A greenhouse robot drives up to its dock and charges through two brass strips in its nose. This part holds them and keeps them apart electrically: 8 A at up to 42 V, in mist and dripping water.

Datum: centre of the part's back face.
- It sits in a recess 194 x 77 mm, 12 mm deep at the middle of the bowed nose and shallower toward the ends, whose lower corners are bevelled by 20 mm across and 5 mm up. Two M5 screws hold it, at x = ±57, mid-height.
- The recess floor is open behind the part over 96 x 66 mm, for the terminals.
- Strips: 136 x 16 x 3 mm with 2.5 mm corners, centred 21 mm above and below the datum. Their undersides lie 10.5 mm in front of the back face.
- Each strip has screws at x = ±40. They run in metal bushes 6.9 mm across, with 11 mm flanges on the back face.

The dock's contacts must meet the strips before anything else. 10 a year.

It must insulate when wet, so I choose acetal: it takes up little water and mills cleanly. A block 190 x 73 mm leaves 2 mm all round in the recess.

The plate is 12 mm thick. Pockets 1.5 mm deep locate the strips with 0.3 mm of play in length and width, and leave them 1.5 mm proud for the dock's contacts. Under each pocket 10.5 mm remains, the length of the bushes. The strips' clamping force therefore runs through metal and doesn't relax as the plastic creeps.

The strips lie 26 mm apart, but at x = ±57 the recesses of the M5 screws take 13 mm of that. There only about 6 mm of plastic parts each strip from a recess with a metal head in it. At 42 V a damp, dirty surface needs about 2 mm, so this is still enough. A film of water could still bridge the strips, so a groove 150 mm long, 4 wide and 1 deep breaks it. It is longer than the strips.

The M5 heads sit in 13 mm recesses, 4 mm deep, below the front face and out of the dock's way. They leave 8 mm of acetal under the heads.

The part in build123d (millimetres):

```python
"""Charging plate.

The centre of its back face lies at x = 0, y = -19, z = 235; its front faces -y, and z is up.
"""

from functools import cache
from build123d import *

CLEAR = {2: 2.4, 2.5: 2.9, 3: 3.4, 4: 4.5, 5: 5.5, 6: 6.6}
NOSE_DEPTH = 31
PLATE_W, PLATE_H, PLATE_T, PLATE_Z = 190, 73, 12, 235
PLATE_BACK = PLATE_T - NOSE_DEPTH
STRIP_W, STRIP_H, STRIP_T, STRIP_PITCH, STRIP_SCREW_X = 136, 16, 3, 42, 40
DRIP_GROOVE = (150, 4, 1)  # breaks the film of water between the two strips
CONTACT_D = 7
DOWN = (Align.CENTER, Align.CENTER, Align.MAX)
NY = (0, -1, 0)
PZ = (0, 0, 1)
SIDES = (-1, 1)
CUT = Mode.SUBTRACT


def spot(x, y, z, way=PZ):
    """A place on a face; its z axis points out of the material."""
    return Location(Plane((x, y, z), z_dir=way))


def moved(places, by):
    """The same places, further out along their own axes."""
    return [p * Pos(0, 0, by) for p in places]


def within(frame, places):
    return [frame * p for p in places]


def mirrored(half):
    return [*half, *((-u, v) for u, v in reversed(half))]


def drill(places, d, depth):
    with Locations(*places):
        Cylinder(d / 2, depth, align=DOWN, mode=CUT)


def outline(plane, points, radius=0):
    """A polygon on a plane, with rounded corners."""
    with BuildSketch(plane) as shape:
        with BuildLine():
            Polyline(*points, close=True)
        make_face()
        if radius:
            fillet(shape.vertices(), radius)
    return shape.sketch


PLATE_SCREWS = [spot(s * 57, PLATE_BACK, PLATE_Z, NY) for s in SIDES]


def rectangle(w, h, z):
    return mirrored([(w / 2, z - h / 2), (w / 2, z + h / 2)])


def plate_outline(grow=0):
    w, h = PLATE_W / 2 + grow, PLATE_H / 2 + grow
    return outline(Plane.XZ.offset(-PLATE_BACK), mirrored([(w - 20, PLATE_Z - h), (w, PLATE_Z - h + 5), (w, PLATE_Z + h)]), 4 + grow)


STRIP_AT = [Pos(0, -NOSE_DEPTH + STRIP_T / 2, PLATE_Z + s * STRIP_PITCH / 2) for s in SIDES]
STRIP_SCREWS = [spot(s * STRIP_SCREW_X, -STRIP_T, 0, NY) for s in SIDES]
PLATE_SEAT = 8


@cache
def make_charging_plate():
    with BuildPart() as plate:
        extrude(plate_outline(), PLATE_T, dir=NY)
        for at in STRIP_AT:
            extrude(at * outline(Plane.XZ, rectangle(STRIP_W + 0.3, STRIP_H + 0.3, 0), 2.1), STRIP_T, dir=NY, mode=CUT)
            drill(within(at, STRIP_SCREWS), CONTACT_D, 2 * PLATE_T)
        with BuildSketch(Plane.XZ.offset(PLATE_T - PLATE_BACK)):
            with Locations((0, PLATE_Z)):
                SlotOverall(*DRIP_GROOVE[:2])
        extrude(amount=-DRIP_GROOVE[2], mode=CUT)
        drill(moved(PLATE_SCREWS, PLATE_T), CLEAR[5], PLATE_T)
        drill(moved(PLATE_SCREWS, PLATE_T), 13, PLATE_T - PLATE_SEAT)
    return plate.part


result = make_charging_plate()
```
